The hollow rod of an electric cylinder needs a solid front end that closes it and carries the adapter of a load cell. The rod is 15.95 mm in diameter with an M12 x 1 thread 15 mm deep in its front face, which is the datum. The adapter has an M10 x 1.25 thread, begins 21 mm in front of that face and needs 9 mm of full thread; a 7 mm locknut sits directly behind it. When the rod is retracted, its front face stands only 0.5 mm outside the cylinder, and a spanner must still be able to hold the end piece there. The load is 300 N of thrust, in room air. Plan for 2,000 pieces a year.

Two threads and a shoulder on one axis make this a turned part. Stainless 303 machines freely and suits bare metal in room air.

The M12 x 1 stub is 14 mm long and stays 1 mm off the bottom of the rod's thread, so the shoulder closes on the rod's face. A relief 2 mm wide behind the thread lets it seat fully.

The body has the rod's own 15.95 mm diameter and is 9 mm long. Flats 13 mm apart start right at the joint and are 5.5 mm high, so a thin spanner fits with the rod retracted. In front of the body, 5 mm stay free before the locknut.

The M10 x 1.25 thread is 22 mm long and ends 31 mm from the datum, which gives the adapter its 9 mm behind the end chamfer. Its stress area is about 61 mm², so 300 N makes 5 MPa. A shallow groove, 0.5 mm wide, runs round the body above the flats.

CAD program (build123d, mm):

```python
"""Rod end."""

from build123d import *

THREAD_RELIEF = (1.4, 2)  # under the diameter, and wide
LEAD_IN = 0.5
UP = (Align.CENTER, Align.CENTER, Align.MIN)
ROD_D = 16
ROD_PLAY = 0.05
ROD_END_THREAD = 12
ROD_END_STUB = 14
ROD_END_H, ROD_FLATS, ROD_FLATS_H, ROD_GROOVE_D, ROD_GROOVE = 9, 13, 5.5, 15.4, (6.2, 6.7)
NOSE_THREAD = 10
NOSE_L = 22


def half_section(*corners):
    """The sketch to revolve about Z. Corners are (diameter, z), or (diameter, z, chamfer)."""
    spots = [Vector(c[0] / 2, c[1]) for c in corners]
    points = []
    for k, corner in enumerate(corners):
        if len(corner) == 2:
            points.append(spots[k])
        else:
            points += [spots[k] + (spots[n % len(spots)] - spots[k]).normalized() * corner[2] for n in (k - 1, k + 1)]
    with BuildSketch(Plane.XZ) as section:
        with BuildLine():
            Polyline(*points, close=True)
        make_face()
    return section.sketch


def ring_section(bore, outside, z0, z1, edge=0):
    edges = (edge,) if edge else ()
    return half_section(*[(d, z, *edges) for d, z in ((bore, z0), (outside, z0), (outside, z1), (bore, z1))])


outside, relief, run_out, top = ROD_D - ROD_PLAY, ROD_END_THREAD - THREAD_RELIEF[0], -THREAD_RELIEF[1], ROD_END_H + NOSE_L
with BuildPart() as end:
    revolve(half_section((0, -ROD_END_STUB), (ROD_END_THREAD, -ROD_END_STUB, 0.7), (ROD_END_THREAD, run_out), (relief, run_out), (relief, 0), (outside, 0), (outside, ROD_END_H, LEAD_IN),
                         (NOSE_THREAD, ROD_END_H), (NOSE_THREAD, top, 0.9), (0, top)), Axis.Z)
    revolve(ring_section(ROD_GROOVE_D, ROD_D, *ROD_GROOVE), Axis.Z, mode=Mode.SUBTRACT)
    with GridLocations(1, ROD_FLATS + 4, 1, 2):
        Box(ROD_D, 4, ROD_FLATS_H, align=UP, mode=Mode.SUBTRACT)

result = end.part
```
